A valve is mounted through a hole in an instrument panel, and this piece clamps it there from the front.

Datum is the panel's front face. The hole is 19.6 mm. Through it stands the valve's threaded tube, 3/4-20 UNEF, 19.05 mm across. With the thickest panel, 9.7 mm, only 4.96 mm of full thread is left in front of the datum. The piece goes on over a scale barrel 17.5 mm across, so its thread must clear that. Behind the panel a wide shoulder takes the reaction.

It carries the valve's weight, about 0.4 kg, plus knocks and the torque of a hand on the knob, up to 1 N·m. It sits indoors, in plain view, beside stainless parts, and is tightened with an ordinary spanner. We use 3,000 a year.

The loads are light; the short thread and the hole's edge set the shape.

I make it 3.2 mm thick. That is two and a half threads, and it fits the 4.96 mm left by the thickest panel. Across flats it is 22.2 mm, so even at the flats it overlaps the 19.6 mm hole by 1.3 mm a side. The 3/4-20 thread has a minor diameter of about 17.7 mm and just passes the barrel.

316 matches the parts around it and needs no plating against rust. Hexagon bar brings the flats with it, so a lathe bores, threads, chamfers and parts off the nut in one run. A sintered nut would need a die and still have to be threaded, which doesn't pay at 3,000 a year. Both faces are chamfered at the corners, so either side can go against the panel.

The model, in build123d:

```python
"""Panel nut."""

from build123d import *

PANEL_THREAD = 19.05
PANEL_NUT_AF = 22.2
PANEL_NUT_CORNERS = 25.8
PANEL_NUT_T = 3.2
PANEL_NUT = [(PANEL_NUT_AF / 2 + 0.5, PANEL_NUT_T), (PANEL_NUT_CORNERS / 2, PANEL_NUT_T - 0.4), (PANEL_NUT_CORNERS / 2, 0.4),
             (PANEL_NUT_AF / 2 + 0.5, 0)]


def turned(outline, plane=Plane.XZ, mode=Mode.ADD):
    """Revolves an outline, closed to the axis at both ends, about the plane's upright axis."""
    ends = [(0, z) for r, z in (outline[-1], outline[0]) if r]
    with BuildSketch(plane) as section:
        Polygon(*outline, *ends, align=None)
    revolve(section.sketch, Axis(plane.origin, plane.y_dir), mode=mode)


with BuildPart() as nut:
    with BuildSketch():
        RegularPolygon(PANEL_NUT_AF / 2, 6, major_radius=False)
    extrude(amount=PANEL_NUT_T)
    turned(PANEL_NUT, mode=Mode.INTERSECT)
    Hole(PANEL_THREAD / 2)

result = nut.part
```
